This guard covers both right wheels of a small remote-control loader and is the lower stop of its right lifting arm. Datum: the fixing screw's axis on the body's flat side; x forward, z up, distances outward from that side, in mm.
- Body: a 1.6 pilot hole at the datum for a 2 mm screw. Two ledges, tops at z 7.4, centred on x ±14, each 12 long and 1.4 deep.
- Tyres: 42 diameter, axes at x ±28.75, z -15, from 1 to 18 outward.
- Arm: 0.4 to 8 outward. When down, the rear face of its front shank leans 25° from vertical, foot forward, and passes x 41, z 10.4.
- Stop load: up to 21 N, mostly rearward, if this arm lands alone.
- Dry grit thrown by the tyres.
- 60 a year.

The tyres' tops lie at z 6, so the guard's underside runs level at 7.4, on the ledges, and clears them by 1.4 mm. Behind the rear wheel it curves down through 53° at a radius of 24.4 mm. It reaches 15 mm out, which covers the arm's whole path and most of the tyre.

The roof is 3 mm thick. Its front end is raked back by 1.3 mm over that thickness, close to the shank's slope, so the arm lands on a face and not on a corner. The push then runs along the roof.

A tab 10.6 mm wide and 4 mm thick drops between the tyres to the single screw, and the ledges stop the guard from turning about it. PLA is stiff enough here. Printed standing on its inner edge, the arch builds as a plain upright wall, with no support.

The model, in build123d:

```python
"""Right wheel well. About its screw, on the housing's face."""

from math import cos, radians, sin
from build123d import *

LEAD_IN = 0.4
CLEAR_D = 2.3
WHEELBASE = 57.5
WELL_Z, WELL_T, WELL_W, WELL_R, WELL_SWEEP, WELL_FRONT, WELL_RAKE = 43.4, 3, 15, 24.4, 53, 71, 1.3
WELL_SCREW, TAB_R, TAB_T = (WHEELBASE / 2, 36), 5.3, 4


def polar(r, angle, about=(0, 0)):
    return about[0] + r * cos(radians(angle)), about[1] + r * sin(radians(angle))


def seen_from(origin, point):
    return point[0] - origin[0], point[1] - origin[1]


def side(y):
    """The plane for a side outline; extrusions from it run to the right."""
    return Plane.XZ.offset(-y)


top, centre = WELL_Z - WELL_SCREW[1], seen_from(WELL_SCREW, (0, WELL_Z - WELL_R))
front, outer = WELL_FRONT - WELL_SCREW[0], WELL_R + WELL_T
with BuildPart() as well:
    with BuildSketch(side(0)):
        with BuildLine():
            Polyline(polar(WELL_R, 90, centre), (front, top), (front - WELL_RAKE, top + WELL_T), polar(outer, 90, centre))
            CenterArc(centre, outer, 90, WELL_SWEEP)
            Line(polar(outer, 90 + WELL_SWEEP, centre), polar(WELL_R, 90 + WELL_SWEEP, centre))
            CenterArc(centre, WELL_R, 90, WELL_SWEEP)
        make_face()
    extrude(amount=WELL_W, dir=(0, -1, 0))
    chamfer(well.faces().sort_by(Axis.Y)[0].edges(), LEAD_IN)
    with BuildSketch(side(0)):
        Circle(TAB_R)
        Rectangle(2 * TAB_R, top, align=(Align.CENTER, Align.MIN))
        Circle(CLEAR_D / 2, mode=Mode.SUBTRACT)
    extrude(amount=TAB_T)

result = well.part
```
